Twenty-eight magnets turn round a fixed stator and need an outer ring that carries them and closes their magnetic path. Measure lengths from its front end.

- The front end is pressed on an aluminium spigot, 85.08 mm in diameter and 4.5 mm long. From 2.5 mm on, 28 notches in the spigot take the magnets' ends. The joint reaches 80 °C.
- Magnets, each 7.4 mm wide, lie on an 84.94 mm circle from 2.5 to 27 mm. Their field is about 0.9 T. A spacer behind them ends at 28 mm.
- A fixed flange faces the rear end at 32 mm. A fixed spigot, 86 mm across, reaches forward to 28.7 mm. The ring must never touch either, but should leave dust no straight way in.
- Outside diameter: 92 mm at most.
- Peak torque: 4.5 N m.
- Yearly need: 1,500.

The ring has to be magnetic and strong. Half a magnet's flux in a 2 mm wall gives 0.9 × 3.7/2 = 1.7 T. A 1.5 mm wall would see 2.2 T and saturate. That sets 89 mm outside on an 85 mm bore.

The bore is 0.08 mm smaller than the spigot. At 80 °C aluminium outgrows steel by another 0.06 mm. Even on a spigot that did not yield, the stress would be about 0.14/85 × 205,000 = 340 MPa, so S355 is chosen.

At 31.5 mm long, the ring stops 0.5 mm short of the flange. Its length is held to ±0.05 mm. The last 3.5 mm open to 86.8 mm and surround the fixed spigot with 0.4 mm of radial clearance, which makes dust turn a corner.

It is turned from tube, outside and bore in one chucking, and blackened. Chamfers lead in the cap and magnets.

CAD program (build123d, mm):

```python
"""Rotor ring, about z, which points to the rear. Its front end lies at z = -35.5; z = 0 is the rear face of the fixed flange."""

from build123d import *

BODY_D = 89
FLANGE_T = 3.5
RUN_GAP = 0.5  # between drum and flange
RING_L = 31.5
LEAD_IN = 0.3
EDGE = 0.15
RING_REAR_Z = -FLANGE_T - RUN_GAP
RING_Z = RING_REAR_Z - RING_L
STATOR_D = 80
AIR_GAP = 0.5
MAGNET_T = 2
RING_BORE = STATOR_D + 2 * (AIR_GAP + MAGNET_T)
RING_MOUTH_D, RING_MOUTH_L = 86.8, 3.5
RING_SECTION = [
    (BODY_D, RING_Z, EDGE), (BODY_D, RING_REAR_Z, EDGE), (RING_MOUTH_D, RING_REAR_Z, EDGE), (RING_MOUTH_D, RING_REAR_Z - RING_MOUTH_L),
    (RING_BORE, RING_REAR_Z - RING_MOUTH_L, LEAD_IN), (RING_BORE, RING_Z, LEAD_IN)]


def chamfered(corners):
    """The corners of a half section as (radius, station), each chamfer drawn out."""
    points = [Vector(c[0] / 2, c[1]) for c in corners]
    out = []
    for k, (corner, p) in enumerate(zip(corners, points)):
        beside = (points[k - 1], points[(k + 1) % len(points)])
        out += [p + (q - p).normalized() * corner[2] for q in beside] if len(corner) > 2 else [p]
    return [(p.X, p.Y) for p in out]


def half_section(corners):
    with BuildSketch(Plane.XZ) as sketch:
        Polygon(*chamfered(corners), align=None)
    return sketch.sketch


with BuildPart() as ring:
    revolve(half_section(RING_SECTION), Axis.Z)

result = ring.part
```
